Rotor shake at about 120 Hz spoils the pictures of a small camera drone. Its camera unit, 12 g, hangs under a deck on four identical soft mounts. Please design the mount; 200,000 a year.

Datum: top of the camera's plate, z = 0. That plate is 1.1 mm thick. The deck's underside is at z = 4.7, and the deck is 1 mm thick. Both have a 3 mm hole on the mount's axis, chamfered by 0.3 mm on the side where the mount enters: the camera's plate from above, the deck from below.

There is 7 mm free above the deck and 1.7 mm under the camera's plate, where the camera turns. Fitting is by hand and must not tear the soft part. The mount must hold in a knock of seven times the unit's weight and stay soft from 0 to 40 °C.

To isolate 120 Hz, the unit must ring below 85 Hz. Silicone of 30 Shore A stays soft in the cold and has a modulus of about 1.1 MPa. A waist 1.3 mm thick and 2.7 mm long gives 1.1 × 1.33 / 2.7 = 0.54 N/mm. Four of them under 12 g ring at about 68 Hz, to be confirmed on a sample.

At each end a 5 mm collar rests on the plate, a 3 mm neck fills the hole, and a 4.2 mm barb holds behind it. The necks are 1.1 and 1 mm long, to match the plates.

Fitting must spare the waist. The lower barb is a short cone, pushed in by the collar right above it. It stands only 1.5 mm below the plate. The upper barb ends in a 1.4 mm tail, by which it is pulled through the deck.

The part is round, so it is pressed in a mould that splits along its axis.

CAD program (CadQuery, mm):

```python
"""Damper. 30 Shore A: on four thin waists the camera rings at about 70 Hz, under the rotors' 120.
The lower cone is pushed in by the collar over it, the upper one pulled through by its tail: neither loads the waist."""

import cadquery as cq

DECK_Z = 44.4
TILT_Z = 22.8
BRACKET_Z, BRACKET_T = 14.8, 1.1
DAMPER_NECK = 3
DAMPER_D = 5
DAMPER_WAIST = 1.3
DAMPER_TAIL_D = 1.4
DAMPER_TAIL_L = 5.5


def turned(profile):
    """A profile in (r, z) revolved about z."""
    return cq.Workplane("XZ").polyline(profile).close().revolve(360, (0, 0), (0, 1))


DAMPER_GAP = DECK_Z - 1 - TILT_Z - BRACKET_Z - BRACKET_T

neck, head, waist, tail, deck = DAMPER_NECK / 2, DAMPER_D / 2, DAMPER_WAIST / 2, DAMPER_TAIL_D / 2, DAMPER_GAP + 1
barb = head - 0.4
damper = turned([(0, -BRACKET_T - 1.5), (tail, -BRACKET_T - 1.5), (barb, -BRACKET_T - 0.3), (barb, -BRACKET_T), (neck, -BRACKET_T), (neck, 0), (head, 0), (head, 0.6),
                 (waist, 1), (waist, DAMPER_GAP - 1), (head, DAMPER_GAP - 0.6), (head, DAMPER_GAP), (neck, DAMPER_GAP), (neck, deck),
                 (barb, deck), (barb, deck + 0.3), (tail, deck + 2), (tail, deck + DAMPER_TAIL_L), (0, deck + DAMPER_TAIL_L)])

result = damper
```
